- Closes two adjoining sides of a coolant tank: the long far side and the short rear side.
- Datum: the outer corner between those sides, on the floor's upper face. x runs along the far side, y along the rear side, z up.
- Floor: its edges are at x = 0 and y = 0.
- Ends: the front wall's inner face at x = 1242, and the conveyor's casing at y = 727.
- Top: the lids' undersides are at z = 175. Four tabs that hold or locate them join the wall at x = 520 and 1180, and at y = 51 and 221. An angle under the lids' joint meets it at x = 445 to 475.
- Drain: a G1 socket, 40 in outside diameter, sits outside the far side at x = 1160, z = 17. The wall itself should hold no coolant back.
- Load: coolant about 77 mm deep, and a 1.3 kN step on a lid's edge.
- Must not leak. 150 a year.

Every seam in a tank is a possible leak, so both sides are one strip of 3 mm S235 with a single fold at the corner. Two separate plates would add an upright weld there.

- **Height:** 175 mm, from the floor to the lids, which rest on its top edge. A 1.3 kN step on 100 mm of that edge gives 1,300 / (100 x 3), about 4 MPa. The coolant presses with less than 1 kPa.
- **Ends:** both are cut square and butt against the front wall and the casing, where they are welded.
- **Drain:** a 32 mm hole behind the socket would stop 1 mm above the floor. A 12 mm wide slot opens it down to the wall's lower edge; only the socket's thread still holds back up to 2 mm. The socket's 40 mm body covers hole and slot, so its weld seals both.

Laser cutting and one straight fold need no tooling at 150 a year. The wall is painted after the tank's leak test.

CAD program (build123d, mm):

```python
"""Tank back wall. It stands on z = 0, the floor's upper face. The brief's corner lies at x = 2320, y = 911 here, and the brief's y runs toward -y."""

from build123d import *

HALF = 184
SHEET = 3
BASE = 8  # the thickness of the bars that the tank stands on
TANK_X, TANK_Y, TANK_H = (2320, 3565), (-181, 911), 178
TANK_FLOOR = BASE + SHEET
TANK_DRAIN_X = 3480
DRAIN_D = 40
DRAIN_HOLE = 32
SOCKET_Z = BASE + DRAIN_D / 2


def folded(points, t, radii=None):
    """The section of a bent strip. Its metal lies to the left of the line through points; the inner radii are t unless given."""
    points = [Vector(p) for p in points]
    ways = [(b - a).normalized() for a, b in zip(points, points[1:])]
    lefts = [Vector(-w.Y, w.X) for w in ways]
    back = [p + (a + b) * (t / (1 + a.dot(b))) for p, a, b in zip(points, lefts[:1] + lefts, lefts + lefts[-1:])]
    turns_left = [a.cross(b).Z > 0 for a, b in zip(ways, ways[1:])]
    radii = radii or [t] * len(turns_left)
    with BuildSketch() as section:
        with BuildLine():
            FilletPolyline(*points, radius=[r + t * left for r, left in zip(radii, turns_left)])
            FilletPolyline(*back, radius=[r + t * (not left) for r, left in zip(radii, turns_left)])
            Line(points[0], back[0])
            Line(points[-1], back[-1])
        make_face()
    return section.sketch


def tank_wall(*points):
    with BuildPart() as wall:
        with BuildSketch():
            add(folded(points, SHEET))
        extrude(amount=TANK_H - SHEET)
    return wall.part


with BuildPart() as wall:
    add(tank_wall((TANK_X[1] - SHEET, TANK_Y[1]), (TANK_X[0], TANK_Y[1]), (TANK_X[0], HALF)))
    with BuildSketch(Plane.XZ.offset(-TANK_Y[1])):  # the drain is open down to the floor
        with Locations((TANK_DRAIN_X, SOCKET_Z - TANK_FLOOR)):
            Circle(DRAIN_HOLE / 2)
            Rectangle(4 * SHEET, DRAIN_HOLE, align=(Align.CENTER, Align.MAX))
    extrude(amount=SHEET, mode=Mode.SUBTRACT)

result = wall.part
```
